In an adjustable pipette one rod carries the thumb's push down to the pistons and the knob's turn to the volume screw and counter. Heights count from its lower end, at rest at the largest dose.

- 0: flat end of a sprung pushrod, pressing up with at most 9.1 N.
- 21: face of the first stop, to be met after 12.5 mm of travel; it yields 3 mm more. Calibration can set it up to 1 mm higher or lower.
- 61.2 to 67: counter ring, hexagonal hole 4.08 mm across flats.
- 84.25: underside of the volume screw, the rod's upper stop. The screw has a 4.8 mm round bore, then a hexagon 4.05 mm across flats from 100.3 to 110.3.
- 167 to 181: plastic stem and knob, hexagonal holes 3.9 mm across flats, pressed on for good.
- Both stops act on DIN 6799 clips, size 3.2.
- Thumb force up to 50 N, torque 40 N·mm; one volume step is 36°.
- Autoclave, 121 °C; 70% ethanol.
- 10,000 a year.

A hexagonal section lets the rod slide through screw and counter while turning both. Drawn hexagon bar, 4 mm across flats, already has that form, so the rod is sawn a little over its 181 mm and only its ends and grooves are turned. Stainless 303 cuts cleanly and bears the autoclave.

The 0.05 mm of play in the screw's hexagon lets the rod turn about 1.3° each way, small beside a 36° step.

Two clip grooves, at 33.5 and 83.55 mm, set the stroke: the upper clip rests under the screw while the lower one stands 12.5 mm above the first stop. Their 3.2 mm root is the weakest section between the ends, and 50 N gives 50 / 8.0 = 6 MPa there. The 0.6 mm clips have 0.1 mm of play in the 0.7 mm grooves. The pushrod takes it up one way at the upper clip and the thumb the other way at the lower, so the travel is 12.7 mm until calibration sets the first stop 0.2 mm higher.

Four shallower rings, 3.6 mm across, lie under the upper end, two each for knob and stem. The pressed-on plastic springs into them, so it does not hold by friction alone.

Both ends are chamfered to a 3 mm flat, which keeps the push near the axis and leads the rod into its holes.

The model, in FreeCAD:

```python
"""Plunger rod. A hexagon bar with two clip grooves: the lower clip finds the first stop, the upper one the volume screw."""

import math

import FreeCAD as App
import Part
from FreeCAD import Vector

LEAD = 1.25
OVERRUN = 0.25
STROKE = 10 * LEAD
ROD_AF = 4
ROD_Z = 5
ROD_TOP = 186
ROD_CLIP = (3.2, 7, 0.6)  # DIN 6799 3.2: groove, outside, thickness
FIRST_STOP = 26
NUT_Z = 91.5
FLANGE_T = 2
ROD_GROOVE_W = 0.7
ROD_END = 3
SCREW_Z = NUT_Z - FLANGE_T - OVERRUN
ROD_GROOVES = [FIRST_STOP + STROKE - ROD_Z, SCREW_Z - ROD_GROOVE_W - ROD_Z]
LOCK_D, LOCK_DEPTHS = 3.6, (3, 5.5, 10, 12.5)  # rings under the rod's top, into which knob and stem spring back


def hexagon(across, z0, z1):
    radius = across / 2 / math.cos(math.pi / 6)
    angles = [math.radians(60 * i) for i in range(7)]
    outline = Part.makePolygon([Vector(radius * math.cos(a), radius * math.sin(a), z0) for a in angles])
    return Part.Face(outline).extrude(Vector(0, 0, z1 - z0))


def groove(r, z):
    """A ring from radius r outwards, its low side at z."""
    ring = Part.makeCylinder(3, ROD_GROOVE_W, Vector(0, 0, z))
    return ring.cut(Part.makeCylinder(r, ROD_GROOVE_W, Vector(0, 0, z)))


top, end, root = ROD_TOP - ROD_Z, ROD_END / 2, ROD_CLIP[0] / 2
envelope = Part.makeCone(end, end + 1, 1).multiFuse([
    Part.makeCylinder(end + 1, top - 2, Vector(0, 0, 1)),
    Part.makeCone(end + 1, end, 1, Vector(0, 0, top - 1)),
])
part = hexagon(ROD_AF, 0, top).common(envelope)
for r, z in [(root, z) for z in ROD_GROOVES] + [(LOCK_D / 2, top - depth) for depth in LOCK_DEPTHS]:
    part = part.cut(groove(r, z))

result = part.removeSplitter()
Part.show(result)
```
